The rear housing of a tilting work light's head holds its insides and passes 5 W of heat to the air. From the middle of its flange's rear face (x across, y up, z forward), it tilts on M5 screws at y -19, z -14, whose sleeves seat at x ±61.5. A 2.5 mm seal cord lies on the flange at z 2, on a 123.6 x 86.6 mm loop; M3 screws pass to the front frame at (±47, ±49.3). Inside are a 115 x 69 mm heat plate at z -3.6, screwed at (±53, ±30); a 56 x 68 x 19 mm battery at x 18; and a circuit board facing back at z -15, screwed at x -41.5 and -17.5, y ±18. A 14 mm button sits at (-29.5, 18), a USB-C port at (-29.5, -18), under a rubber cover whose tether plugs into a 3 mm hole at (-29.5, -4). A hanger pulls 30 N on M3 screws at (±10.5, 49.3); its ball turns against a 7 mm rubber pad, sunk 0.6 mm into the flange's rear face at (0, 42.5). It must meet IP54; 50,000 a year.

Heat, threads and sealing faces in one piece point to die-cast A380, powder coated. The box is 123 x 76 x 26 mm with 2 mm walls and 2 degrees of draft.

The heat plate rests on a shelf along each side wall, 43.5 mm long. The shelves are cored from behind, since solid ones would be thick lumps in a thin casting. Their tops carry 0.4 mm of stock, are milled flat and stay unpainted, so that metal meets metal. Fins 2.4 mm thick brace the flange and add cooling surface.

The pivot seats are spot-faced to 61.5 mm from the middle. Their M5 threads are blind, in bosses that run into the box, so no water enters there. The frame and hanger screws lie outside the seal loop. A rib beside the battery keeps it off the circuit board, and a collar round the button's opening gives its rubber boot a face to seal on.

The part in FreeCAD (millimetres):

```python
"""Housing. The rear housing; as cast, its pivot pads and shelves carry stock and its bosses are blind."""

import FreeCAD as App
import Part
from FreeCAD import Vector
from math import cos, radians, sin, sqrt, tan

STRIP_T = 2
ARM_X = 63.5
SLEEVE_L = 4
PIVOT_Y = -19
PIVOT_Z = -14
WALL = 2
ROOT_R = 0.8
FRAME_W = 141
FRAME_H = 110
FRAME_CUT = (18, 12.5)
FRAME_R = 5
BOX_W, BOX_H, BOX_R, BOX_D, BOX_DRAFT = 123, 76, 3.5, 26, 2
FLOOR_Z = WALL - BOX_D
CASE_SCREWS = [(x, y) for x in (-47, 47) for y in (-49.3, 49.3)]
BOSS_D, SEAT_H, M3_CLEAR, RETAINER_BOSS = 6, 1.5, 3.4, 6.5
HOUSING_TAP = (3, 2.5, 8.1, 9)
PIVOT_TAP = (5, 4.2, 10.4, 11.8)
FIN_PITCH, FIN_T = 8, 2.4  # cooling fins behind the frame
PAD_D, PAD_X, PAD_STOCK, SPOT_D = 13, ARM_X + STRIP_T - SLEEVE_L, 0.6, 16  # pivot bosses
SHELF_X, SHELF_Y, SHELF_STOCK = 47.5, (-15, 28.5), 0.4  # a hollow shelf along each side wall takes the LEDs' heat
SEAT_W, SEAT_L = 12, 59  # the cut that faces a shelf and its two bosses
PACK_W = 56
PACK_X = 18
SPREADER_Z = -3.6
SEAT_X = 53
SPREADER_SCREWS = [(x, y) for x in (-SEAT_X, SEAT_X) for y in (-30, 30)]
POCKETS = [([(-SEAT_X, PIVOT_Y), (SEAT_X, PIVOT_Y)], 4.4, -18.5), (SPREADER_SCREWS, 2.8, -15)]  # tall bosses are cored from behind: places, d, z
PCB_X = -29.5
PCB_Z = -15
BUTTON_Y, PORT_Y, TETHER_Y = 18, -18, -4
PCB_SCREWS = [(x, y) for x in (-12, 12) for y in (BUTTON_Y, PORT_Y)]
PCB_BOSSES = [(PCB_X + x, y) for x, y in PCB_SCREWS]
BOOT_D = 14
BOOT_FLANGE_T = 2
BOOT_PINCH = 0.4
PORT_W = 13.5
PORT_H = 7.5
PORT_R = 2.5
TETHER_D = 3
BALL_Y = 42.5
RETAINER_W = 33
RETAINER_SCREWS = [(-10.5, 49.3), (10.5, 49.3)]
BRAKE_D = 7
BRAKE_SEAT = 0.6

ORIGIN, X_AXIS, Y_AXIS, Z_AXIS = Vector(0, 0, 0), Vector(1, 0, 0), Vector(0, 1, 0), Vector(0, 0, 1)


def frame_outline(inset=0):
    x, y, (cut_x, cut_y) = FRAME_W / 2, FRAME_H / 2, FRAME_CUT
    points = [(x, cut_y - y), (x, y - cut_y), (x - cut_x, y), (cut_x - x, y),
              (-x, y - cut_y), (-x, cut_y - y), (cut_x - x, -y), (x - cut_x, -y)]
    outline = Part.makePolygon([Vector(px, py, 0) for px, py in points + points[:1]])
    return outline.makeOffset2D(-FRAME_R).makeOffset2D(FRAME_R - inset).Wires[0]


def rectangle(width, height, z):
    x, y = width / 2, height / 2
    return Part.makePolygon([Vector(-x, -y, z), Vector(x, -y, z), Vector(x, y, z), Vector(-x, y, z), Vector(-x, -y, z)])


def slot(length, width, z):
    """A slot that runs along y."""
    r = width / 2
    y = length / 2 - r
    return Part.Wire([
        Part.makeLine(Vector(r, -y, z), Vector(r, y, z)),
        Part.makeCircle(r, Vector(0, y, z), Z_AXIS, 0, 180),
        Part.makeLine(Vector(-r, y, z), Vector(-r, -y, z)),
        Part.makeCircle(r, Vector(0, -y, z), Z_AXIS, 180, 360),
    ])


def grown(width, height, radius, by, z):
    """A rounded rectangle, larger all round."""
    x, y, r = width / 2 - radius, height / 2 - radius, radius + by
    return Part.Wire([
        Part.makeLine(Vector(x + r, -y, z), Vector(x + r, y, z)),
        Part.makeCircle(r, Vector(x, y, z), Z_AXIS, 0, 90),
        Part.makeLine(Vector(x, y + r, z), Vector(-x, y + r, z)),
        Part.makeCircle(r, Vector(-x, y, z), Z_AXIS, 90, 180),
        Part.makeLine(Vector(-x - r, y, z), Vector(-x - r, -y, z)),
        Part.makeCircle(r, Vector(-x, -y, z), Z_AXIS, 180, 270),
        Part.makeLine(Vector(-x, -y - r, z), Vector(x, -y - r, z)),
        Part.makeCircle(r, Vector(x, -y, z), Z_AXIS, 270, 360),
    ])


def drafted(width, height, radius, z0, z1, draft=BOX_DRAFT):
    """A rounded rectangle at z0, narrowed by the draft on its way to z1."""
    end = -abs(z1 - z0) * tan(radians(draft))
    return Part.makeLoft([grown(width, height, radius, 0, z0), grown(width, height, radius, end, z1)], True)


def posts(places, d, z0, z1, draft=1):
    """Round bosses or cored holes from z0 to z1, d across at z1."""
    root = d / 2 + abs(z1 - z0) * sin(radians(draft))
    low, high = (root, d / 2) if z1 > z0 else (d / 2, root)
    return Part.makeCompound([Part.makeCone(low, high, abs(z1 - z0), Vector(x, y, min(z0, z1))) for x, y in places])


def drilled(places, d, core, thread, depth):
    """Blind tapped holes: the thread at its major diameter, the tap drill and its point."""
    points = [(0, 0), (d / 2, 0), (d / 2, -thread), (core / 2, -thread),
              (core / 2, -depth), (0, -depth - 0.3 * core), (0, 0)]
    profile = Part.Face(Part.makePolygon([Vector(x, 0, z) for x, z in points]))
    hole = profile.revolve(ORIGIN, Z_AXIS, 360)
    return Part.makeCompound([hole.transformed(place.toMatrix()) for place in places])


def shelf_cores():
    """The slots that hollow the shelves from behind."""
    core = drafted(9.4, SHELF_Y[1] - SHELF_Y[0] - 2 * WALL, 3, -BOX_D, SPREADER_Z - WALL, 2.5)
    top = max(core.Faces, key=lambda f: f.CenterOfMass.z)
    core = core.makeFillet(1.5, top.Edges)
    return Part.makeCompound([
        core.translated(Vector(x, sum(SHELF_Y) / 2, 0)) for x in (-SEAT_X - 0.7, SEAT_X + 0.7)
    ])


def edges_within(shape, low, high):
    """The edges that lie wholly inside a box."""
    box = App.BoundBox(*low, *high)
    return [edge for edge in shape.Edges if box.isInside(edge.BoundBox)]


def beyond(x, normal):
    """A block on the far side of a leaning plane through x at the pivot's height."""
    block = Part.makeBox(FRAME_H, FRAME_H, BOX_D, Vector(-FRAME_H / 2, -FRAME_H / 2, 0))
    place = App.Placement(Vector(x, 0, PIVOT_Z), App.Rotation(Z_AXIS, normal))
    return block.transformed(place.toMatrix())


machined = True

collar = PCB_Z - BOOT_FLANGE_T + BOOT_PINCH

fin_z = FLOOR_Z + 4
lean = -fin_z * tan(radians(1.5))
fin = Part.makeLoft([
    rectangle(FIN_T, FRAME_H - 7, 0),
    rectangle(FIN_T - 2 * lean, FRAME_H - 7 - 2 * lean, fin_z),
], True)
fins = Part.makeCompound([fin.translated(Vector(i * FIN_PITCH, 0, 0)) for i in range(-5, 6)])
fin_ends = [(-FRAME_H / 2 + 2, 0), (1 - BOX_H / 2, fin_z), (BOX_H / 2 - 1, fin_z), (FRAME_H / 2 - 2, 0),
            (-FRAME_H / 2 + 2, 0)]
fins = fins.common(
    Part.Face(Part.makePolygon([Vector(-BOX_W, y, z) for y, z in fin_ends])).extrude(Vector(2 * BOX_W, 0, 0))
).cut(Part.makeBox(RETAINER_W + 5, FRAME_H, 2 * BOX_D, Vector(-(RETAINER_W + 5) / 2, 0, -BOX_D)))

# the room's walls stand low_r and high_r outside the axes of its corners
corner_x, corner_y = BOX_W / 2 - BOX_R, BOX_H / 2 - BOX_R
low_r, high_r = [BOX_R - WALL + z * tan(radians(BOX_DRAFT)) for z in (FLOOR_Z, WALL)]
room = Part.makeLoft([
    rectangle(2 * (corner_x + low_r), 2 * (corner_y + low_r), FLOOR_Z),
    rectangle(2 * (corner_x + high_r), 2 * (corner_y + high_r), WALL),
], True)
shelf_z = SPREADER_Z + SHELF_STOCK
shelf = drafted(BOX_W - 2 * SHELF_X, SHELF_Y[1] - SHELF_Y[0], 3, shelf_z, shelf_z - BOX_D, -BOX_DRAFT)
for x in (-BOX_W / 2, BOX_W / 2):
    room = room.cut(shelf.translated(Vector(x, sum(SHELF_Y) / 2, 0)))
room = room.makeFillet(ROOT_R, min(room.Faces, key=lambda f: f.CenterOfMass.z).Edges)

# round corners, with the root carried round to their axes
reach = ROOT_R * tan(radians((90 - BOX_DRAFT) / 2))
root_x, root_z = low_r - reach, FLOOR_Z + ROOT_R
root_start = Vector(0, 0, root_z - sqrt(ROOT_R**2 - root_x**2))
root_mid = Vector(root_x + ROOT_R * cos(radians(45)), 0, root_z - ROOT_R * sin(radians(45)))
root_end = Vector(low_r + reach * sin(radians(BOX_DRAFT)), 0, FLOOR_Z + reach * cos(radians(BOX_DRAFT)))
corner = Part.Face(Part.Wire([
    Part.Arc(root_start, root_mid, root_end).toShape(),
    Part.makePolygon([root_end, Vector(high_r, 0, WALL), Vector(0, 0, WALL), root_start]),
]))
corner = corner.revolve(ORIGIN, Z_AXIS, 90)
for x in (-corner_x - BOX_R, corner_x):
    for y in (-corner_y - BOX_R, corner_y):
        room = room.cut(Part.makeBox(BOX_R, BOX_R, 2 * BOX_D, Vector(x, y, -BOX_D)))
for x, y, angle in (
    (corner_x, corner_y, 0), (-corner_x, corner_y, 90), (-corner_x, -corner_y, 180), (corner_x, -corner_y, 270)
):
    room = room.fuse(corner.rotated(ORIGIN, Z_AXIS, angle).translated(Vector(x, y, 0)))
room = room.removeSplitter()

# outer pivot pad, run up to the flange
pivot = Vector(BOX_W / 2 - 1.5, PIVOT_Y, PIVOT_Z)
left, right = Vector(0, -PAD_D / 2, 0), Vector(0, PAD_D / 2, 0)
pad = Part.Face(Part.Wire([
    Part.Arc(left, Vector(0, 0, -PAD_D / 2), right).toShape(),
    Part.makePolygon([right, Vector(0, PAD_D / 2 + 0.5, -PIVOT_Z), Vector(0, -PAD_D / 2 - 0.5, -PIVOT_Z), left]),
]))
pad = pad.extrude(Vector(6, 0, 0)).translated(pivot).common(beyond(PAD_X + PAD_STOCK, Vector(-1, 0, 0.035)))

# inner pivot boss, run down to the floor
left, right = Vector(0, -4.5, 0), Vector(0, 4.5, 0)
boss = Part.Face(Part.Wire([
    Part.Arc(right, Vector(0, 0, 4.5), left).toShape(),
    Part.makePolygon([left, Vector(0, -5, FLOOR_Z - PIVOT_Z), Vector(0, 5, FLOOR_Z - PIVOT_Z), right]),
]))
boss = boss.extrude(Vector(-15, 0, 0)).translated(pivot).common(
    beyond(PAD_X - PIVOT_TAP[3] - 2.5, Vector(1, 0, -0.05))
)

housing = drafted(BOX_W, BOX_H, BOX_R, 0, -BOX_D)
housing = housing.makeFillet(2, min(housing.Faces, key=lambda f: f.CenterOfMass.z).Edges)
flange = Part.makeLoft([
    frame_outline(WALL + 0.4),
    frame_outline(WALL + 0.4 + WALL * tan(radians(3))).translated(Vector(0, 0, WALL)),
], True)
housing = housing.fuse(flange).removeSplitter()
housing = housing.makeFillet(ROOT_R, edges_within(
    housing, (-BOX_W / 2 - 1, -BOX_H / 2 - 1, -0.1), (BOX_W / 2 + 1, BOX_H / 2 + 1, 0.1)
))

# the fins' roots on the long walls
housing = housing.fuse(fins).removeSplitter()
roots = edges_within(
    housing,
    (-5 * FIN_PITCH - 2, -BOX_H / 2 - 1, fin_z - 0.1),
    (5 * FIN_PITCH + 2, BOX_H / 2 + 1, 0.1),
)
housing = housing.makeFillet(0.6, [edge for edge in roots if edge.BoundBox.XLength < FIN_T])
housing = housing.cut(room)
for side in (pad, boss):
    housing = housing.fuse(side).fuse(side.mirror(ORIGIN, X_AXIS))

# inside
housing = housing.fuse(posts(SPREADER_SCREWS, BOSS_D, FLOOR_Z, SPREADER_Z + SHELF_STOCK, 1.5))
housing = housing.fuse(posts(PCB_BOSSES, BOSS_D, FLOOR_Z, PCB_Z, 2))
housing = housing.fuse(posts([(PCB_X, BUTTON_Y)], BOOT_D + 2 * WALL, FLOOR_Z, collar, 2))
# a web ties the boot's collar to the bosses beside it
web_l, web_t = 2 * PCB_SCREWS[-1][0], 5.4
lean = (collar - FLOOR_Z) * tan(radians(2))
web = Part.makeLoft([
    rectangle(web_l, web_t, FLOOR_Z),
    rectangle(web_l - 2 * lean, web_t - 2 * lean, collar),
], True)
housing = housing.fuse(web.translated(Vector(PCB_X, BUTTON_Y, 0)))
housing = housing.fuse(posts(RETAINER_SCREWS, BOSS_D - 0.4, WALL, RETAINER_BOSS, 3))
housing = housing.fuse(posts(CASE_SCREWS, BOSS_D - 0.2, 0, -SEAT_H, 5))
# the battery lies between this rib and a shelf
lean = 11 * tan(radians(2))
rib = Part.makeLoft([slot(44, 2.2, FLOOR_Z), slot(44 - 2 * lean, 2.2 - 2 * lean, FLOOR_Z + 11)], True)
housing = housing.fuse(rib.translated(Vector(PACK_X - PACK_W / 2 - 1.2, 0, 0))).removeSplitter()
floor = max(
    [f for f in housing.Faces if f.BoundBox.ZLength < 0.1 and abs(f.CenterOfMass.z - FLOOR_Z) < 0.1],
    key=lambda f: f.Area,
)
outer = floor.OuterWire
housing = housing.makeFillet(
    ROOT_R, [edge for wire in floor.Wires if not wire.isSame(outer) for edge in wire.Edges]
)

for places, d, z in POCKETS:
    housing = housing.cut(posts(places, d, -BOX_D, z, 3))
housing = housing.cut(shelf_cores())
housing = housing.cut(posts([(0, BALL_Y)], BRAKE_D + 0.2, 0, BRAKE_SEAT, 5))
housing = housing.cut(posts([(PCB_X, BUTTON_Y)], BOOT_D + 0.2, PCB_Z, -BOX_D, 2))
housing = housing.cut(drafted(PORT_W, PORT_H, PORT_R, -BOX_D, FLOOR_Z, 2).translated(Vector(PCB_X, PORT_Y, 0)))
housing = housing.cut(
    Part.makeCone(TETHER_D / 2, TETHER_D / 2 - WALL * tan(radians(2)), WALL, Vector(PCB_X, TETHER_Y, -BOX_D))
)

if machined:
    # left bare by the coat
    seat = Part.Face(slot(SEAT_L + SEAT_W, SEAT_W, SPREADER_Z)).extrude(Vector(0, 0, 2 * SHELF_STOCK))
    for x in (-SEAT_X, SEAT_X):
        housing = housing.cut(seat.translated(Vector(x, 0, 0)))
    for way in (-1, 1):
        housing = housing.cut(
            Part.makeCylinder(SPOT_D / 2, 2, Vector(way * PAD_X, PIVOT_Y, PIVOT_Z), Vector(way, 0, 0))
        )
    sides = [
        App.Placement(Vector(way * PAD_X, PIVOT_Y, PIVOT_Z), App.Rotation(Y_AXIS, way * 90)) for way in (-1, 1)
    ]
    housing = housing.cut(drilled(sides, *PIVOT_TAP))
    seats = [(x, y, SPREADER_Z) for x, y in SPREADER_SCREWS] + [(x, y, PCB_Z) for x, y in PCB_BOSSES]
    housing = housing.cut(drilled([App.Placement(Vector(*place), App.Rotation()) for place in seats], *HOUSING_TAP))
    for screws, d in ((RETAINER_SCREWS, 3), (CASE_SCREWS, M3_CLEAR)):
        for x, y in screws:
            housing = housing.cut(Part.makeCylinder(d / 2, 2 * BOX_D, Vector(x, y, -BOX_D)))

result = housing
Part.show(result)
```
